This is the last gear of the drive that stands a toy robot up. It turns a steel hexagon shaft, 4 mm across flats, to which both legs are keyed. An idler drives it: 16 teeth, module 1, 20 degrees, no profile shift, 3.4 mm wide, with its axis 20 mm from the shaft's. The gear swings through 85 degrees in about 1.6 seconds. A clutch upstream limits the torque to 0.45 N m, and children will reach that limit by forcing the legs. There is a slot for it, 3.6 mm wide at its narrowest, with a radius of 13.5 mm round the shaft, and bearing journals 7 mm in diameter end 2.2 mm from its middle plane on each side. Make 60,000 a year, one per toy.

An axis distance of 20 mm with a 16-tooth idler gives 24 teeth of module 1. The gear is 26 mm over its tips and 3.4 wide, so it has 0.1 mm a side where the slot is narrowest. On a flat side the gate's mark, up to 0.3 mm high, would stand 0.2 mm too far out and rub. Beside the bore the journals leave 0.5 mm, but there the side is at most 1.5 mm wide, which is tight for a gate. So the gate lies in a ring sunk 0.6 mm into one side, between 4 and 7 mm from the axis. The 2.8 mm left under the ring carry the torque at 450/(2π × 4² × 2.8) = 1.6 MPa, and bore and teeth keep their full width.

The bore decides the material. A hexagon drives near its corners, and 0.45 N m over 3.4 mm presses there with about 450/(2 × 3.4 × 1.155²) = 50 MPa. The teeth carry 0.45/0.012 = 37.5 N, about 33 MPa at the root. Glass-filled nylon takes both, and it is moulded, since the part has the same section all through but for the gate's ring.

The bore is 4.04 across flats, so the legs have little play. Only 85 degrees of teeth do any work, but I keep the full circle. With 24 teeth round a hexagon the gear meshes the same in all six positions, so it cannot be fitted wrongly.

The model, in CadQuery:

```python
"""Ankle gear."""

import math
import cadquery as cq

COARSE = 1.0
ANKLE_GEAR = 24
COARSE_FACE = 3.4
SHAFT_AF = 4
# The gate lies in a ring sunk into one side: its depth and radii
SUNK, ANKLE_WEB = 0.6, (4, 7)


def polar(radius, angle):
    return radius * math.cos(math.radians(angle)), radius * math.sin(math.radians(angle))


def teeth(width, module, count):
    """A gear about x, centred on the origin, with involute teeth and 0.12 module of backlash a flank pair. A tooth points to +y."""
    pitch, pressure = module * count / 2, math.radians(20)
    base, tip, root = pitch * math.cos(pressure), pitch + module, pitch - module * 1.25
    involute = lambda r: math.tan(math.acos(min(base / r, 1))) - math.acos(min(base / r, 1))
    thick = module * (math.pi / 2 - 0.12)
    half = lambda r: math.degrees(thick / (2 * pitch) + involute(pitch) - involute(r))
    at = lambda r, side, k: polar(r, 360 * k / count + side * half(r))
    middle = (base + tip) / 2

    outline = cq.Workplane("YZ").moveTo(*at(root, 1, -1))
    for k in range(count):
        outline = (
            outline.lineTo(*at(root, -1, k))
            .lineTo(*at(base, -1, k))
            .threePointArc(at(middle, -1, k), at(tip, -1, k))
            .lineTo(*at(tip, 1, k))
            .threePointArc(at(middle, 1, k), at(base, 1, k))
            .lineTo(*at(root, 1, k))
        )
    return outline.close().extrude(width / 2, both=True)


def gate_ring(face, radii, depth=SUNK):
    """It is sunk into the side x = face, so that the mark of the gate rubs on nothing."""
    inner, outer = radii
    return (
        cq.Workplane("XY")
        .polyline([(face, inner), (face, outer), (face - depth, outer - 0.1), (face - depth, inner + 0.1)])
        .close()
        .revolve(360, (0, 0, 0), (1, 0, 0))
    )


shaft = cq.Workplane("YZ").polygon(6, 2 * (SHAFT_AF + 0.04) / math.sqrt(3)).extrude(2, both=True)

result = (
    teeth(COARSE_FACE, COARSE, ANKLE_GEAR)
    .cut(shaft)
    .cut(gate_ring(COARSE_FACE / 2, ANKLE_WEB))
)
```
